One end of an open AT5 belt, 32 mm wide, must be held under the deck of a slide's carriage against a pull of up to 1,040 N; a tooth of this belt may carry 113 N. Taking the deck's underside and the line of two M4 screws as datum, the screws come down through the deck 20 mm either side of the belt's middle, the belt's back lies against a groove roof 7 mm up and 33 mm wide, and two 5 mm dowels stand 6 mm down from the deck, 25 mm along toward the pull and 24 mm either side. The part slides in lengthwise, in the direction of the pull, through a channel 61 mm wide with ledges 10 mm below the deck, and 400 are needed a year.

The pull needs 1,040 / 113 = 9.2 teeth, and I cut 12. They lie in a rib 61 mm long and 32 wide on a plate 60 mm wide and 9 thick, all milled from 6061-T6 bar. The rib stands 6.05 mm above the plate. It meets the belt while the plate is still 0.5 mm clear of the deck, so the two M4 screws, in tapped holes, squeeze the belt and nothing else.

The screws should not take the pull. Two slots, 6 mm wide and open toward the pull, slide over the dowels as the clamp goes in, and their round ends stop on them. Each dowel stands 5.5 mm deep in the plate and, less its 0.5 mm chamfer, presses on it with 520 / (5 x 5) = 21 MPa. The grooves are 1.2 mm deep with flanks at 25 degrees, as the belt's own teeth are.

The part in CadQuery (millimetres):

```python
"""Fixed clamp."""

import math
import cadquery as cq

EDGE_R = 1.5  # upright corners of the plate
BELT_W, BELT_PITCH = 32, 5
BELT_BACK, BELT_LAND = 0.89, 0.61  # back outside the pitch line, land inside it
BELT_TOOTH_H = 1.2
BELT_TOOTH_TIP = 2.5
DECK_Z = 44  # underside of the deck
BELT_GROOVE_Z = 51
CLAMP_SCREW_Y = 20
FIXED_X = 45
STOP_PIN_D = 5
STOP_PIN_X, STOP_PIN_Y, STOP_SLOT_W = 70, 24, 6
CLAMP_W, CLAMP_T = 60, 9
CLAMP_GAP, BELT_SQUEEZE = 0.5, 0.05  # a clamp stays clear of the deck, so that all the force of its screws squeezes the belt
CLAMP_Z = DECK_Z - CLAMP_GAP  # z = 0 on a clamp: its faces beside the rib
CLAMP_RIB_H = BELT_GROOVE_Z - BELT_BACK - BELT_LAND + BELT_SQUEEZE - CLAMP_Z
CLAMP_FLANK = 25  # AT5
FIXED_TEETH = 12
SIDES = (-1, 1)


def rib_length(teeth):
    return teeth * BELT_PITCH + 1


def toothed_rib(x, teeth):
    """The rib that presses a belt end against the roof of the deck's groove, and grips its teeth in AT5 grooves."""
    mouth = BELT_TOOTH_TIP + 2 * BELT_TOOTH_H * math.tan(math.radians(CLAMP_FLANK))
    half = rib_length(teeth) / 2
    points = [(x - half, 0), (x - half, CLAMP_RIB_H)]
    for i in range(teeth):
        groove_x = x + (i - (teeth - 1) / 2) * BELT_PITCH
        points += [
            (groove_x - mouth / 2, CLAMP_RIB_H),
            (groove_x - BELT_TOOTH_TIP / 2, CLAMP_RIB_H - BELT_TOOTH_H),
            (groove_x + BELT_TOOTH_TIP / 2, CLAMP_RIB_H - BELT_TOOTH_H),
            (groove_x + mouth / 2, CLAMP_RIB_H),
        ]
    points += [(x + half, CLAMP_RIB_H), (x + half, 0)]
    return cq.Workplane("XZ").polyline(points).close().extrude(BELT_W / 2, both=True)


STOP_SLOT_X = STOP_PIN_X - FIXED_X + (STOP_SLOT_W - STOP_PIN_D) / 2  # middle of the slots' round ends

plate = (
    cq.Workplane("XY")
    .rect(rib_length(FIXED_TEETH), CLAMP_W)
    .extrude(-CLAMP_T)
    .edges("|Z")
    .fillet(EDGE_R)
)
screw_holes = (
    cq.Workplane("XY")
    .pushPoints([(0, side * CLAMP_SCREW_Y) for side in SIDES])
    .circle(4 / 2)  # M4
    .extrude(-CLAMP_T)
)
stop_slots = (
    cq.Workplane("XY")
    .pushPoints([(STOP_SLOT_X - STOP_SLOT_W / 2 + CLAMP_W / 2, side * STOP_PIN_Y) for side in SIDES])
    .slot2D(CLAMP_W, STOP_SLOT_W)  # open slots, whose ends stop on the dowels
    .extrude(-CLAMP_T)
)

result = plate.cut(screw_holes).cut(stop_slots).union(toothed_rib(0, FIXED_TEETH))
```
